Below the nose of a mobile robot, the gap between chassis plate and bumper has to be closed from view and from thrown dirt. Datum: middle of the plate's front edge, at its underside; x to the rear, z up.

- Chassis plate: 12 mm thick. Its front edge is straight to y = ±266, slants back to x = 45, y = ±298, then runs straight to the rear.
- M5 threads in the front edge at y = ±60 and ±205, z = 6.
- Side bands: outer faces at y = ±300, front ends at x = 69.5.
- Bumper: top at z = -82; it moves sideways by 12 mm and mustn't rub.
- Scanner: its back is 3 mm ahead of the edge, within y = ±29; its carrier lies on the plate and runs out over the edge at z = 12.

No load but light knocks. Shop-floor dirt and cleaning; 150 a year.

The part follows the plate's edge round two corners on each side, so it is a strip of 2 mm DC01, laser-cut, bent four times and painted black, since the bare steel would rust under cleaning. The sheet fits the 3 mm ahead of the edge and leaves the scanner 1 mm.

Each side takes a bend of 55° and one of 35°, with a flat facet between them that lies along the plate's slant. The legs end 1 mm short of the side bands, which hides small errors of bending.

The strip is 91.5 mm high. It starts 2 mm above the bumper, so the bumper slides under it freely, and ends 0.5 mm below the plate's upper face, clear of the scanner's carrier.

Four 5.5 mm holes take the M5 screws. They lie outside the scanner's width, so their heads don't touch it.

The model, in CadQuery:

```python
"""Band front. The origin is the middle of the strip's lower edge, on its outer face: x = -2, z = -80 from the brief's datum.
Here x runs across the vehicle, y up and z to the rear. The constants count from the vehicle's own origin, from which the brief's datum lies at x = -554, z = 160."""

import math
import cadquery as cq

CLEAR = {2.5: 2.9, 3: 3.4, 4: 4.5, 5: 5.5, 6: 6.6, 8: 9, 10: 11}
GAP = 1
SHEET = 2
BAND_LOW, BAND_HALF = 80, 300
FRONT_BAND = (-556, 269, -511, -485)  # x of the end, its half width, x of the corner on the side, x of the seam
FLOOR_LOW = 160
FLOOR = 172
BAND_HIGH = FLOOR - 0.5 - BAND_LOW


def prism(points, radius):
    """The half outline (x, z) from the end to the seam, mirrored and raised to the band's height, its bends rounded."""
    outline = [(-x, z) for x, z in reversed(points)] + points
    return (
        cq.Workplane("XZ")
        .polyline(outline)
        .close()
        .extrude(-BAND_HIGH)
        .edges("|Y")
        .edges("not >Z")
        .fillet(radius)
    )


x, half, corner, seam = FRONT_BAND
deep, high = abs(x - corner), abs(x - seam) - GAP / 2
first = math.atan2(deep, BAND_HALF - half)
second = math.pi / 2 - first

outer = [(half, 0), (BAND_HALF, deep), (BAND_HALF, high)]
inner = [
    (half - SHEET * math.tan(first / 2), SHEET),
    (BAND_HALF - SHEET, deep + SHEET * math.tan(second / 2)),
    (BAND_HALF - SHEET, high),
]

band = prism(outer, 2 * SHEET).cut(prism(inner, SHEET))

# screw holes in the end
screw_y = (FLOOR_LOW + FLOOR) / 2 - BAND_LOW
holes = (
    cq.Workplane("XY")
    .pushPoints([(across, screw_y) for across in (-205, -60, 60, 205)])
    .circle(CLEAR[5] / 2)
    .extrude(SHEET)
)

result = band.cut(holes)
```
